- The fixed housing of a drone camera's pan axis.
- Datum: on the pan axis, at the underside of the plate it hangs from; heights count downward.
- Plate: four M3 screws from above on a 62 mm circle. Cables come down through a 48 mm hole in it; the drone's belly shelters it from above.
- At 14 to 15.5 mm down it passes a ring with a 78 mm hole, and sways in it on rubber mounts.
- Pan motor: 47 mm across, fixed face at 45 mm, four M3 on a 30 mm circle; cables enter that face 19.5 mm to port and to starboard. A 12.5 mm slip ring on the axis stands 6 mm above it.
- Turning yoke: a 60 mm flange at 69 mm. A lug on it, 24.2 to 28 mm from the axis and 8.4° wide, rises 4.5 mm; it points aft when the camera looks ahead. Pan must stop just past ±170°.
- Inspection slot facing forward, 45 mm to port and 43 mm down, under a cover with M2 screws 27 mm apart. Beside it, 59 mm to port and 38 mm down, an M3 insert that an M3 x 5 screw shuts.
- 1 kg hangs here, at up to 20 g. Rain. 50 a year.

Thin walls, an inner deck, a side wing and a stop in one piece point to printing in PA12 at 50 a year.

The upper part is 72 mm across, which leaves 3 mm all round in the 78 mm ring for sway. Its walls are 1.5 mm. A 3 mm deck carries the motor, with openings for its cables.

At the bottom, a floor with a 57 mm hole ends 1 mm above the yoke's flange. The flange covers the hole, so falling rain has no straight way in. Spray that is blown level through the 1 mm gap can still wet the motor's rim. The model lacks what must stop it: a lip under the floor, 62 mm across inside and 3 mm deep. It runs round the flange with 1 mm to spare and hangs 2 mm below the flange's top. At the front, a lug as wide as the yoke's reaches into that hole. The two meet after 180 − 8.4 = 171.6° either way.

The wing to port carries the inspection slot, the inserts for its cover and the M3 insert beside it.

At 20 g the load is 196 N, or 49 N on each of four M3 inserts in 9 mm bosses.

The model, in build123d:

```python
"""Pan housing. The pan axis is at x = y = 0, -y is forward and +x is port. z counts up from the ground; the plate's underside is at z = 326."""

import math
from build123d import *

CLEAR = {2: 2.4, 2.5: 2.9, 3: 3.4, 4: 4.2, 6: 6.4}
INSERT_LENGTH = {2: 3, 2.5: 4, 3: 4}
SKIN = 1.5
ARM_Z = 358
TILT_Z = ARM_Z - 211
RING_Z = ARM_Z - 47.5
RING_T = 1.5
DAMPER_SIZE = (15, 14, 3, 5.5)
GIMBAL_PLATE_Z = RING_Z + RING_T + DAMPER_SIZE[1]
HOUSING_D, HOUSING_BAND, HOUSING_BAND_R, HOUSING_LOW, HOUSING_STEP, HOUSING_PCD, HOUSING_DECK = 72, 80, 28, ARM_Z - 100, ARM_Z - 79, 62, 3
WING, WING_Y = [(x, HOUSING_LOW + z) for x, z in ((30, 2), (46, 2), (68, 28), (68, 45), (30, 45))], (-24, 12)
PORT_AT = (45, HOUSING_LOW + 25)
PORT_SCREW_SPAN = 27
WING_SCREW_AT = (59, HOUSING_LOW + 30)
PAN_MOTOR = (47, 24)
PAN_PCD = 30
SLIP_RING = (12.5, 22)
MOTOR_SOCKET_IN, MOTOR_SOCKET_WAY = 4, 8  # the pan motor's two sockets: how far in from its rim, and a width that lets a plug through
NECK_TOP = 110
PAN_STOP = (24.2, 28, 4.2, 3.5)
HANGING = (Align.CENTER, Align.CENTER, Align.MAX)
FLIP = Rot(180, 0, 0)


def outline(points, plane=Plane.XY):
    """A polygon whose corners (x, y, size) are rounded or chamfered."""
    with BuildSketch(plane) as sketch:
        Polygon(*[p[:2] for p in points], align=None)
        for x, y, *size in points:
            if size and size[0]:
                corner = sketch.vertices().sort_by_distance((x, y, 0))[0]
                fillet(corner, size[0]) if size[0] > 0 else chamfer(corner, -size[0])
    return sketch.sketch


def both_sides(half):
    return [*half, *[(-x, *rest) for x, *rest in reversed(half)]]


def rounded(points, radius):
    return [(x, y, radius) for x, y in points]


def inset(points, by):
    """An anticlockwise polygon with each side moved inward."""
    moved = []
    for before, here, after in zip([points[-1], *points], points, [*points[1:], points[0]]):
        a, b = ((Vector(q) - Vector(p)).normalized().rotate(Axis.Z, 90) for p, q in ((before, here), (here, after)))
        corner = Vector(here) + (a + b) * (by / (1 + a.dot(b)))
        moved.append((corner.X, corner.Y))
    return moved


def polar(radius, angle):
    return radius * math.cos(math.radians(angle)), radius * math.sin(math.radians(angle))


def circle_of(count, diameter, start=0):
    return [polar(diameter / 2, start + 360 * k / count) for k in range(count)]


def sector(inner, outer, half, middle):
    return outline([polar(r, middle + s * half) for r, s in ((inner, -1), (outer, -1), (outer, 1), (inner, 1))])


def level(points, z=0):
    return [Pos(x, y, z) for x, y in points]


def under(points, z=0):
    return [Pos(x, y, z) * FLIP for x, y in points]


def facing(point, way):
    return Plane(origin=point, z_dir=way).location


def bore(d, depth, places):
    """Holes that enter at each place, against its z."""
    with Locations(*places):
        Cylinder(d / 2, depth, align=HANGING, mode=Mode.SUBTRACT)


def boss(d, height, places):
    with Locations(*places):
        Cylinder(d / 2, height, align=HANGING)


def insert_holes(d, places):
    bore(d + 1, INSERT_LENGTH[d], places)
    bore(d + 0.4, INSERT_LENGTH[d] + 1.5, places)


HOUSING_SCREWS = circle_of(4, HOUSING_PCD, 45)
PAN_SCREWS = circle_of(4, PAN_PCD, 45)
PAN_LOW = TILT_Z + NECK_TOP
PAN_TOP = PAN_LOW + PAN_MOTOR[1]
PORT = Plane((PORT_AT[0], WING_Y[0], PORT_AT[1]), x_dir=(1, 0, 0), z_dir=(0, -1, 0)).location
WING_SCREW = facing((WING_SCREW_AT[0], WING_Y[0], WING_SCREW_AT[1]), (0, -1, 0))
PORT_SCREWS = [(0, s * PORT_SCREW_SPAN / 2) for s in (1, -1)]


def motor_sockets(size):
    return both_sides([(size[0] / 2 - MOTOR_SOCKET_IN, 0)])


with BuildPart() as housing:
    for less, mode in ((0, Mode.ADD), (SKIN, Mode.SUBTRACT)):
        with BuildSketch(Plane.XY.offset(HOUSING_LOW + less)):
            RectangleRounded(HOUSING_BAND - 2 * less, HOUSING_BAND - 2 * less, HOUSING_BAND_R - less)
        extrude(amount=HOUSING_STEP - HOUSING_LOW - 2 * less, mode=mode)
        with Locations((0, 0, GIMBAL_PLATE_Z)):
            Cylinder(HOUSING_D / 2 - less, GIMBAL_PLATE_Z - HOUSING_STEP + 5, align=HANGING, mode=mode)
        # the wing, with a covered inspection slot
        extrude(outline(rounded(inset(WING, less), 3 - less), Plane.XZ.offset(-WING_Y[0] - less)), WING_Y[0] - WING_Y[1] + 2 * less, mode=mode)
    boss(HOUSING_D - 1, HOUSING_DECK, [Pos(0, 0, PAN_TOP + HOUSING_DECK)])
    boss(9, 8, level(HOUSING_SCREWS, GIMBAL_PLATE_Z))
    boss(6, 5, [PORT * p for p in level(PORT_SCREWS)])
    boss(7, 6, [WING_SCREW])
    inner, outer, half, height = PAN_STOP
    bore(2 * outer + 1, SKIN, [Pos(0, 0, HOUSING_LOW) * FLIP])
    extrude(Pos(0, 0, HOUSING_LOW) * sector(inner, HOUSING_BAND / 2 - 1, half, -90), height)  # the pan stop
    bore(SLIP_RING[0] + 6, HOUSING_DECK, [Pos(0, 0, PAN_TOP) * FLIP])
    bore(MOTOR_SOCKET_WAY + 2, HOUSING_DECK, under(motor_sockets(PAN_MOTOR) + circle_of(2, 52, 90) + circle_of(4, 54, 45), PAN_TOP))
    bore(CLEAR[3], HOUSING_DECK, under(PAN_SCREWS, PAN_TOP))
    with BuildSketch(Plane(PORT)):
        SlotOverall(14, 4.5, rotation=90)
    extrude(amount=-SKIN, mode=Mode.SUBTRACT)
    insert_holes(3, level(HOUSING_SCREWS, GIMBAL_PLATE_Z))
    insert_holes(2, [PORT * p for p in level(PORT_SCREWS)])
    insert_holes(3, [WING_SCREW])

result = housing.part
```
